Background: a capo's metal arm presses on the lacquered back of a guitar neck, and this lining is all that may touch it.

Requirements:
- It is glued to the arm's inner curve: two straight legs that would meet at 118.5°, blended at R30. From that meeting point the legs run 34.7 mm and 22.7 mm.
- The arm is 16.4 mm wide. Its long edges are rounded at 0.8 mm, and its surface falls away 1.5° to both sides of the middle.
- The clamp force is 40 N, at worst 100 N.
- The neck also slides against the end of the longer leg when the capo is put on.
- At most 3 mm thick, to keep the jaws' opening.
- Sweat; 50,000 a year.

A flat strip bent round R30 would always pull at its glued ends, so the pad is moulded to the curve. Compression-moulded EPDM rubber suits the volume and the sweat, with the parting line along one edge.

The pad is 1.7 mm thick in the middle. Its back follows the arm's 1.5° fall while its face stays straight across, so it grows to about 1.9 mm at the sides. Spread evenly over some 750 mm², 40 N is only 0.05 MPa on the lacquer.

The width of 14.5 mm keeps the pad on the arm's full surface, inside the rounded edges. Its legs, 34 and 21.5 mm, stop just short of the arm's ends. The ends of the face are rounded at 0.6 mm and the sides at 0.5 mm, so the neck slides past without catching an edge.

The part in OpenSCAD (millimetres):

```openscad
// Neck pad.

$fn = 96;

DRAFT = 1.5;
ARM_W = 16.4;
ARM_EDGE = 0.8;
NECK_APEX = [-1.8, -2.7];
NECK_R = 30;
FINGER_ANGLE = 208.5;
FINGER_L = 34.7;
HEEL_ANGLE = -33;
HEEL_L = 22.7;
NECK_PAD_FINGER = 34;
NECK_PAD_HEEL = 21.5;
NECK_PAD_T = 1.7;
NECK_PAD_R = 0.6;
NECK_PAD_EDGE = 0.5;
NECK_PAD_W = 14.5;

NECK_TURN = FINGER_ANGLE - HEEL_ANGLE - 180;
NECK_TANGENT = NECK_R * tan(NECK_TURN / 2);  // from the apex to either end of the arc
NECK_FN = 360;
eps = 0.01;

function direction(angle) = [cos(angle), sin(angle)];

neck_centre = NECK_APEX
    - NECK_R / cos(NECK_TURN / 2) * direction(HEEL_ANGLE + 90 + NECK_TURN / 2);

// From the centre of the neck curve, with x through the heel end of its arc
module neck_frame() {
    translate(neck_centre) rotate(HEEL_ANGLE + 90) children();
}

// Turns a leg that runs along -y at the heel into one at the finger
module finger_side() {
    rotate(NECK_TURN) mirror([0, 1, 0]) children();
}

// Section of the pad, centred, with rounded edges
module pad_section(t) {
    offset(r = NECK_PAD_EDGE) offset(delta = -NECK_PAD_EDGE)
        square([t, NECK_PAD_W], center = true);
}

// Upright round corner of the pad, with rounded edges
module pad_corner() {
    rotate_extrude()
        intersection() {
            pad_section(2 * NECK_PAD_R);
            translate([0, -NECK_PAD_W]) square([2 * NECK_PAD_R, 2 * NECK_PAD_W]);
        }
}

// Straight end of the pad; its back lies inside the arm
module pad_leg(l) {
    hull()
        for (x = [NECK_R - NECK_PAD_T + NECK_PAD_R, NECK_R + ARM_EDGE],
             y = [0, NECK_PAD_R - l])
            translate([x, y, 0]) pad_corner();
}

module pad() {
    rotate_extrude(angle = NECK_TURN, $fn = NECK_FN)
        translate([NECK_R + (ARM_EDGE - NECK_PAD_T) / 2, 0])
            pad_section(NECK_PAD_T + ARM_EDGE, $fn = 96);
    pad_leg(NECK_PAD_HEEL - NECK_TANGENT);
    finger_side() pad_leg(NECK_PAD_FINGER - NECK_TANGENT);
}

module arm_section() {
    draft = ARM_W / 2 * tan(DRAFT);
    back = NECK_R + 5 * ARM_EDGE;
    polygon([
        [NECK_R, 0],
        [NECK_R + draft, -ARM_W / 2],
        [back, -ARM_W / 2],
        [back, ARM_W / 2],
        [NECK_R + draft, ARM_W / 2]
    ]);
}

module arm_leg(l) {
    rotate([90, 0, 0])
        translate([0, 0, -eps])
            linear_extrude(l + eps) arm_section();
}

// The arm along the neck, with draft to both sides of the parting plane
module arm() {
    rotate_extrude(angle = NECK_TURN, $fn = NECK_FN) arm_section();
    arm_leg(HEEL_L - NECK_TANGENT);
    finger_side() arm_leg(FINGER_L - NECK_TANGENT);
}

neck_frame()
    difference() {
        pad();
        arm();
    }
```
